At the rear of a drone's landing gear, a thin brace comes down from the tail and has to be joined to the end of a horizontal rail. The rail is aluminium tube, 14 mm outside with a 1 mm wall, and its end may be drilled. The brace is aluminium tube of 10 mm. It stands upright, with its axis 9 mm beyond the rail's end and its foot 6.1 mm below the rail's axis. The standing load is under 5 N, a share of the tail camera's weight, but the joint sees rotor vibration and rough handling, and must not turn on the rail. We need 60 a year for outdoor use in dry weather.

Two blind sockets at right angles in one small block: sintered PA12 makes both at once, and the load is small.

- **Block:** 20 x 38 x 23 mm with 3 mm rounded edges.
- **Rail socket:** 14.3 mm bore, 20 mm deep, with a flared mouth. Behind the rounded mouth, the thinnest wall beside it is 2.85 mm.
- **Brace socket:** 10.3 mm bore, 19 mm deep, open at the top. The 0.15 mm gap all round is for adhesive. 3.85 mm of nylon separates it from the rail's end.
- **Bolts:** two 3.4 mm holes cross the rail, one level at 7 mm from its end and one upright at 13.5 mm. Two crossed M3 bolts stop the shoe from rocking about either one, and the 6.5 mm between their axes keeps them apart inside the tube.

CAD program (FreeCAD, mm):

```python
"""Brace shoe. Caps the rear end of an outer rail and takes the foot of a brace."""

import math
import FreeCAD as App
import Part
from FreeCAD import Vector

CLEAR = {2: 2.2, 2.5: 2.9, 3: 3.4, 4: 4.5, 5: 5.5, 6: 6.6}  # clearance holes
SOCKET_PLAY = 0.3  # tubes in printed sockets
LEG_SPLAY = 35.5
FOOT_HALF = 16
FOOT_R = 3
SPLAY_SIN, SPLAY_COS = math.sin(math.radians(LEG_SPLAY)), math.cos(math.radians(LEG_SPLAY))
SKID_Z = (FOOT_HALF - FOOT_R) * (SPLAY_SIN + SPLAY_COS) + FOOT_R
RAIL_D = 14
RAIL_Z = 37
OUTER_RAIL_FRONT = -176
OUTER_RAIL = 372
BRACE_D = 10
BRACE_Y = 205
BRACE_FOOT_Z = 52
SHOE_HALF, SHOE_TOP, SHOE_BOLT, SHOE_UPRIGHT = 10, 13, 7, 13.5  # the two bolts, from the rail's end

back = BRACE_Y - OUTER_RAIL_FRONT - OUTER_RAIL
shoe = Part.makeBox(2 * SHOE_HALF, 29 + back, SHOE_HALF + SHOE_TOP, Vector(-SHOE_HALF, -20, -SHOE_HALF))
shoe = shoe.makeFillet(3, shoe.Edges)

# rail socket, with a 90 degree countersink at its mouth
mouth = Vector(0, -20, 0)
sink_r = RAIL_D / 2 + 0.8
shoe = shoe.cut(Part.makeCylinder((RAIL_D + SOCKET_PLAY) / 2, 20, mouth, Vector(0, 1, 0)))
shoe = shoe.cut(Part.makeCone(sink_r, 0, sink_r, mouth, Vector(0, 1, 0)))

# brace socket
shoe = shoe.cut(Part.makeCylinder((BRACE_D + SOCKET_PLAY) / 2, 30, Vector(0, back, BRACE_FOOT_Z - SKID_Z - RAIL_Z)))

# bolt holes, across and upright
shoe = shoe.cut(Part.makeCylinder(CLEAR[3] / 2, 2 * SHOE_HALF + 2, Vector(-SHOE_HALF - 1, -SHOE_BOLT, 0), Vector(1, 0, 0)))
shoe = shoe.cut(Part.makeCylinder(CLEAR[3] / 2, SHOE_HALF + SHOE_TOP + 2, Vector(0, -SHOE_UPRIGHT, -SHOE_HALF - 1)))

result = shoe
Part.show(result)
```
